The left wing of a small flying wing ends in a panel that carries the outer half of the elevon and the tip. With x left from the centre line, y aft from the nose and z up from the thrust line, in mm, it runs from x = 232 to 374.5. Its leading edge is straight at y = 153, and its chord falls from 130.6 to 101.5. The section is MH45, with its chord line at z = 1.5.

At both ends two pins of 3.3 x 12 mm align it, at y = 165, z = 2.8 and y = 197, z = 3.3. The inner neighbour's thin tongues enter 6 mm, 0.55 mm under the outer surface, between y = 157 and 256. They have gaps at y = 165, 197 and 229.

The hinge line runs from (232, 261) to (374.5, 231.2) at z = 1.75. Two leaves, 10 x 12 x 0.5 mm, sit at x = 256 and 354, and the elevon's gap is 0.9 mm. In a 5 g pull-out the inner joint carries 0.4 N m. Make 150 a year, as light as you can.

The bending load is small, so mass decides. I print the panel in PLA, standing on its inner end, with a 0.45 mm skin of one bead. Over the 93 mm between y = 165 and 258, the stress at the joint is roughly 400 / (11 × 93 × 0.45) = 0.9 MPa, across the layers.

Three webs of 0.45 mm stand in the gaps between the tongues. Those at y = 165 and 197 run the whole length; the one at 229 stops at x = 347, where the wing runs thin toward its rear wall.

The inner end has no rib, so the tongues can slide in under both skins with 0.1 mm for glue. At the outer end the skin thickens to 1 mm, since an edge of one bead is too narrow to glue the tip to. The pins sit in sockets that end in cones, which print without support. A rear wall closes the panel ahead of the elevon, with a thickened block round each hinge slot. The slots stop the leaves at the depth that gives the 0.9 mm gap.

The part in CadQuery (millimetres):

```python
"""Left outer panel."""

import math
import cadquery as cq

GLUE = 0.1                  # a side, in glued sockets
WING_WALL = 0.45
WEB_THICK = 0.45
ROOT_X, PANEL_X, TIP_X = 88, 232, 374.5     # seams
LEAD_Y, CHORD_Z = 153, 1.5
ROOT_CHORD, TIP_CHORD = 160, 101.5
TRAIL_THICK = 0.9
MH45 = [(0, 0, 0), (0.6, 1.1, -0.76), (1.5, 1.9, -1.2), (4.6, 3.5, -2.1), (9.4, 4.86, -2.83), (15.7, 5.86, -3.26),
        (27.6, 6.52, -3.32), (41.6, 6.11, -2.88), (56.6, 4.77, -2.2), (71.4, 2.8, -1.48), (84.8, 1.03, -0.84),
        (94.7, 0.13, -0.36), (100, 0, 0)]


def smooth(points):
    """A fair curve through (station, value) points that never overshoots them."""
    ts, vs = zip(*points)
    steps = [b - a for a, b in zip(ts, ts[1:])]
    rates = [(b - a) / h for a, b, h in zip(vs, vs[1:], steps)]
    inner = [3 * (g + h) / ((g + 2 * h) / p + (2 * g + h) / q) if p * q > 0 else 0
             for p, q, g, h in zip(rates, rates[1:], steps, steps[1:])]
    slopes = [rates[0], *inner, rates[-1]]

    def value(t):
        k = min(max(sum(s <= t for s in ts) - 1, 0), len(steps) - 1)
        h, u = steps[k], (t - ts[k]) / steps[k]
        return ((1 + 2 * u) * vs[k] + u * h * slopes[k]) * (1 - u) ** 2 + ((3 - 2 * u) * vs[k + 1] + (u - 1) * h * slopes[k + 1]) * u * u
    return value


section_height = smooth([(-math.sqrt(s / 100), low / 100) for s, _, low in MH45[:0:-1]] + [(math.sqrt(s / 100), up / 100) for s, up, _ in MH45])


def chord(x):
    return ROOT_CHORD + (TIP_CHORD - ROOT_CHORD) * (x - ROOT_X) / (TIP_X - ROOT_X)


def wing_z(x, y, side):
    """Height of the wing's upper (1) or lower (-1) face."""
    share = min((y - LEAD_Y) / chord(x), 1)
    return CHORD_Z + chord(x) * section_height(side * math.sqrt(share)) + side * share * TRAIL_THICK / 2


PIN_D, PIN_LENGTH, SOCKET_R = 3.3, 12, 2.45                         # alignment pins
SPAR_Y = 229
WEBS_Y = (165, 197, SPAR_Y)
WING_PINS = [(WEBS_Y[0], 2.8), (WEBS_Y[1], 3.3)]
LAP_LONG = 6
MARK_FIRST, MARK_PITCH, MARK_LONG, MARK_WIDE, MARK_DEEP = 96, 22, 7, 0.4, 0.15
HINGE_ROOT, HINGE_TIP = cq.Vector(ROOT_X, 291.2, 1.75), cq.Vector(TIP_X, 231.2, 1.75)
HINGE_LINE = cq.Plane(HINGE_ROOT, xDir=HINGE_TIP - HINGE_ROOT, normal=(0, 0, 1))
HINGE_GAP = 0.9
ELEVON_WEB = 7.2
HINGES_AT = (26, 122, 172, 272)
LEAF_WIDE = 10
LEAF_LONG = 12
LEAF_THICK = 0.5


def slab(xs, ys, zs):
    """A box between three pairs of faces."""
    pairs = (xs, ys, zs)
    return cq.Workplane("XY").box(*[b - a for a, b in pairs]).translate(tuple(sum(pair) / 2 for pair in pairs))


def turned(mouth, way, profile):
    """A round body from (depth, radius) points, running from its mouth along x (way 1) or against it (-1)."""
    return (cq.Workplane("XZ", origin=mouth)
            .polyline([(way * depth, radius) for depth, radius in profile]).close()
            .revolve(360, (0, 0, 0), (1, 0, 0)))


def socket(mouth, way):
    """The boss round an alignment pin; it runs out in a cone, to print without support."""
    deep = PIN_LENGTH / 2 + 1
    return turned(mouth, way, [(-1, 0), (-1, SOCKET_R), (deep, SOCKET_R), (deep + 3, 0.2), (deep + 3, 0)])


def pin_hole(mouth, way):
    radius, deep = PIN_D / 2 + GLUE, PIN_LENGTH / 2 + 0.2
    return turned(mouth, way, [(-0.1, 0), (-0.1, radius + 0.3), (0.3, radius), (deep, radius), (deep, 0)])


def mh45(x, wall=0, first=0, last=1):
    """The wing section at a span station, drawn for u from -1 to 1, at u squared of the chord.
    With a wall it is the hollow inside, between the shares first and last of the chord."""
    length = chord(x)

    def height(u):
        return length * section_height(u) + u * abs(u) * TRAIL_THICK / 2

    def point(u):
        slope = (height(u + 0.01) - height(u - 0.01)) / (0.04 * u * length) if wall else 0
        return cq.Vector(x, LEAD_Y + length * u * u, CHORD_Z + height(u) - math.copysign(wall * math.hypot(1, slope), u))

    def curve(u0, u1, count):
        return cq.Edge.makeSpline([point(u0 + (u1 - u0) * k / count) for k in range(count + 1)], parameters=list(range(count + 1)))

    a, b = math.sqrt(first), math.sqrt(last)
    edges = [curve(b, a, 14), cq.Edge.makeLine(point(a), point(-a)), curve(-a, -b, 14)] if wall else [curve(b, -b, 32)]
    return cq.Wire.assembleEdges([*edges, cq.Edge.makeLine(point(-b), point(b))])


def wing(x0, x1):
    """The wing between two span stations as one solid."""
    return cq.Workplane(obj=cq.Solid.makeLoft([mh45(x) for x in (x0, x1)], True))


def wing_room(*stations):
    """The wing's hollow through (x, wall) stations."""
    return cq.Workplane(obj=cq.Solid.makeLoft([mh45(x, wall, first=0.012, last=0.88) for x, wall in stations], True))


def band(front, back, high=15, start=-20, end=330):
    """A box along the hinge line, from front to back of it."""
    return (cq.Workplane(HINGE_LINE)
            .moveTo((start + end) / 2, (front + back) / 2)
            .box(end - start, back - front, 2 * high))


def hinges_between(x0, x1):
    return [at for at in HINGES_AT if x0 < HINGE_LINE.toWorldCoords((at, 0, 0)).x < x1]


def hinge_blocks(x0, x1):
    return [band(-LEAF_LONG / 2 - 0.9, ELEVON_WEB, start=at - LEAF_WIDE / 2 - 0.9, end=at + LEAF_WIDE / 2 + 0.9) for at in hinges_between(x0, x1)]


def hinge_slots(x0, x1):
    """A leaf that bottoms in both its slots sets the hinge gap."""
    return [band(-LEAF_LONG / 2, LEAF_LONG / 2, LEAF_THICK / 2 + GLUE, start=at - LEAF_WIDE / 2 - 0.2, end=at + LEAF_WIDE / 2 + 0.2)
            for at in hinges_between(x0, x1)]


def underside_mark(x0, x1, y):
    """A fine groove along the span, where a web meets the lower skin."""
    ends = [cq.Vector(x, y, wing_z(x, y, -1) + MARK_DEEP) for x in (x0, x1)]
    way = ends[1] - ends[0]
    return (cq.Workplane(cq.Plane(ends[0], xDir=way, normal=way.cross(cq.Vector(0, 1, 0))))
            .workplane(offset=-1)
            .box(way.Length, MARK_WIDE, 1, centered=(False, True, False)))


def marks_between(x0, x1):
    return [x for x in range(MARK_FIRST, int(x1 - MARK_LONG), MARK_PITCH) if x > x0 + MARK_LONG / 2]


def cut_all(body, tools):
    for tool in tools:
        body = body.cut(tool)
    return body


def wing_panel(x0, x1, room_from, webs, pins):
    """One skin with spanwise webs (y, from x, to x), a rear wall with hinge slots, and pin sockets. At its outer end the skin thickens to a glue land."""
    land = 2 * WING_WALL + GLUE
    room = wing_room((room_from, WING_WALL), (x1 - 2, WING_WALL), (x1 - 0.75, land), (x1 + LAP_LONG + 1, land))
    room = room.cut(band(-HINGE_GAP / 2 - WING_WALL, 40))
    room = cut_all(room, [slab((a - 1, b + 2), (y - WEB_THICK / 2, y + WEB_THICK / 2), (-10, 20)) for y, a, b in webs])
    room = cut_all(room, [*hinge_blocks(x0, x1), *[socket(*pin) for pin in pins]])

    panel = wing(x0, x1).cut(band(-HINGE_GAP / 2, 40)).cut(room)
    panel = cut_all(panel, [*hinge_slots(x0, x1), *[pin_hole(*pin) for pin in pins]])
    marks = [underside_mark(x - MARK_LONG / 2, x + MARK_LONG / 2, y) for y, a, b in webs[1:] for x in marks_between(a, b)]
    return cut_all(panel, [underside_mark(x0 - 1, x1 + 1, WEBS_Y[0]), *marks])     # the long one is the balance line


def joint_pins(x, way):
    return [((x, y, z), way) for y, z in WING_PINS]


def make_left_outer_panel():
    webs = [(WEBS_Y[0], PANEL_X, TIP_X), (WEBS_Y[1], PANEL_X, TIP_X), (WEBS_Y[2], PANEL_X, 345)]
    return wing_panel(PANEL_X, TIP_X, PANEL_X - 1, webs, joint_pins(PANEL_X, 1) + joint_pins(TIP_X, -1))


result = make_left_outer_panel()
```
